An installer starts pairing on an energy meter by pressing its front with a fingertip, and this part passes the push to a tactile switch with a 3.5 mm plunger, 1.6 N and 0.25 mm of travel. Measured forward from the plunger's tip at rest, the meter's front wall runs from 1.2 to 3.6 mm and has an opening of 3.2 x 5.4 mm with 1 mm corner radii, centred on the switch. The part is laid into the wall from behind before the switch arrives, must not come out at the front, and may leave no gap that breaks IP30; 100,000 a year are needed, for cabinets from -25 to +55 °C.

The switch has its own return spring, so the button can be one loose moulding with no spring arm. It closes an opening in a mains device, hence flame-retardant polycarbonate.

The 2.8 x 5 mm body leaves 0.2 mm a side in the opening. That lets it slide freely and is far below the 2.5 mm that IP30 allows.

A flange of 4.8 x 7 mm keeps it in. It overlaps the opening by 0.8 mm a side, and still by 0.6 mm when the button sits hard against one edge. The flange is 1 mm thick in a space of 1.2 mm. The remaining 0.2 mm of play ensures that the wall never holds the switch half pressed.

The whole part is 4.2 mm high, so it stands 4.2 - 3.6 = 0.6 mm proud at rest. After the switch's 0.25 mm of travel, 0.35 mm is still proud, so the click comes before the button is flush with the wall.

The model, in build123d:

```python
"""Button."""

from build123d import *

DEPTH = 66
FASCIA_T = 1
BUTTON = (2.8, 5)
BUTTON_R = 0.8
BUTTON_PROUD = 0.6
CAP_WALL = 1.4
SWITCH_H = 4.3
BUTTON_PLAY = 0.2
BOARD_T = 1.6
PROCESSOR_Z = 56.5
CAP_INSIDE = DEPTH - FASCIA_T - CAP_WALL
PROCESSOR_TOP = PROCESSOR_Z + BOARD_T
BUTTON_FLANGE = CAP_INSIDE - BUTTON_PLAY - PROCESSOR_TOP - SWITCH_H

with BuildPart() as button:
    with BuildSketch():  # flange
        RectangleRounded(BUTTON[0] + 2, BUTTON[1] + 2, BUTTON_R)
    extrude(amount=BUTTON_FLANGE)
    with BuildSketch(Plane.XY.offset(BUTTON_FLANGE)):
        RectangleRounded(*BUTTON, BUTTON_R)
    extrude(amount=DEPTH + BUTTON_PROUD - CAP_INSIDE + BUTTON_PLAY)
    fillet(button.faces().sort_by(Axis.Z)[-1].edges(), 0.3)

result = button.part
```
